A laser scanner looks out through a slot round the robot's body, and four pillars carry the part of the body above that slot. Each stands between two flat aluminium plates, 40 mm apart. An M5 stud runs up its axis and clamps plates and pillar together with about 3 kN.

A push on the mast reaches each pillar as a sideways force of 46 N, acting 102 mm above the lower plate. The joint at the foot must not open under it.

The nearest pillar is 140 mm from the scanner's axis, and none may hide more than 15° of its view. They can be seen from outside and get wiped with disinfectant. The yearly need is 240.

The pillar should be wide to stand firmly and narrow to hide little. The view allows about 36 mm; I take 30, which hides 30 / 140 rad = 12° at the nearest pillar.

The foot sees 46 N × 102 mm = 4.7 N·m. A round face clamped with 3 kN starts to open at about 3,000 × 30 / 8 = 11 N·m, so it stays closed, with a margin of two.

It is turned from aluminium bar, parted off and faced to 40 mm, because the four lengths set how level the upper plates lie. The bore is 5.5 mm for the stud, and both rims have a 0.5 mm chamfer. Black powder coating finishes it. There is no other feature, so it can go in either way up.

The part in FreeCAD (millimetres):

```python
"""Slot pillar."""

import FreeCAD as App
import Part
from FreeCAD import Vector

CLEAR = {3: 3.4, 4: 4.5, 5: 5.5, 6: 6.6}  # clearance holes, ISO 273 medium
PILLAR_D, PILLAR_H = 30, 40


def half_section(profile):
    """The face of a turned piece from its (diameter, z) corners."""
    points = [Vector(d / 2, 0, z) for d, z in profile]
    return Part.Face(Part.makePolygon(points + points[:1]))


PILLAR_PROFILE = [(CLEAR[5], 0), (PILLAR_D - 1, 0), (PILLAR_D, 0.5), (PILLAR_D, PILLAR_H - 0.5), (PILLAR_D - 1, PILLAR_H), (CLEAR[5], PILLAR_H)]

pillar = half_section(PILLAR_PROFILE).revolve(Vector(0, 0, 0), Vector(0, 0, 1), 360)

result = pillar
Part.show(result)
```
